Cables rise through the middle of the robot's base reducer, whose hollow shaft spins at up to 4,000 rpm. They need a sleeve that keeps them off it and turns with the turret, 170° each way.

Take the turret's floor as z = 0, with z upward. The floor has a 34.1 mm hole, 10 mm deep, and two M4 threads on a 48 mm circle. Below it the spinning shaft has a 36 mm bore, from z = −11 to −82. Under that stands a fixed guard ring with a 35 mm bore, from z = −83.2 down to −95. The sleeve must reach into this ring so that no cable finds a gap.

The harness is 25.4 × 10.2 mm, bends away above and below, and twists as the turret swings. We build 400 robots a year, with one sleeve in each.

Everything here is a matter of millimetres across. The harness measures 27.4 mm corner to corner and the spinning bore 36 mm. A tube of 30 mm inside and 34 mm outside leaves 1 mm to the shaft all round and keeps a 2 mm wall.

Acetal suits it because the cables rub on it at every swing, and it is smooth and needs no grease. It is turned from rod, and the flange is drilled on the mill.

The flange is 58 mm across and 4 mm thick, and two M4 screws hold it to the turret's floor. The tube reaches down to z = −84.5, which is 1.3 mm inside the guard ring with 0.5 mm of room around it. The tube can so turn in the ring without touching.

Both mouths are chamfered inside, 2 mm above and 1.3 mm below, because the cables bend over those edges.

CAD program (CadQuery, mm):

```python
"""J1 cable tube."""

import cadquery as cq

LEAD_IN = 0.5
CLEARANCE = {3: 3.4, 4: 4.5, 5: 5.5, 6: 6.6}
TURRET_FLOOR = 100

C = LEAD_IN
TUBE_FLANGE = 4
TUBE_END = 15.5 - TURRET_FLOOR

inner = cq.selectors.RadiusNthSelector(0)
outer = cq.selectors.RadiusNthSelector(-1)

piece = (
    cq.Workplane("XY")
    .circle(29).extrude(TUBE_FLANGE)
    .union(cq.Workplane("XY").circle(17).extrude(TUBE_END))
    .faces(">Z").workplane(origin=(0, 0, TUBE_FLANGE))
    .hole(2 * 15)
    .faces("<Z").edges(inner).chamfer(1.3)
    .faces("<Z").edges(outer).chamfer(0.3)
    .faces(">Z").edges(inner).chamfer(2)
    .faces(">Z").edges(outer).chamfer(C)
    .faces(">Z").workplane(origin=(0, 0, TUBE_FLANGE))
    .polarArray(48 / 2, 90, 360, 2)
    .hole(CLEARANCE[4])
)

result = piece
```
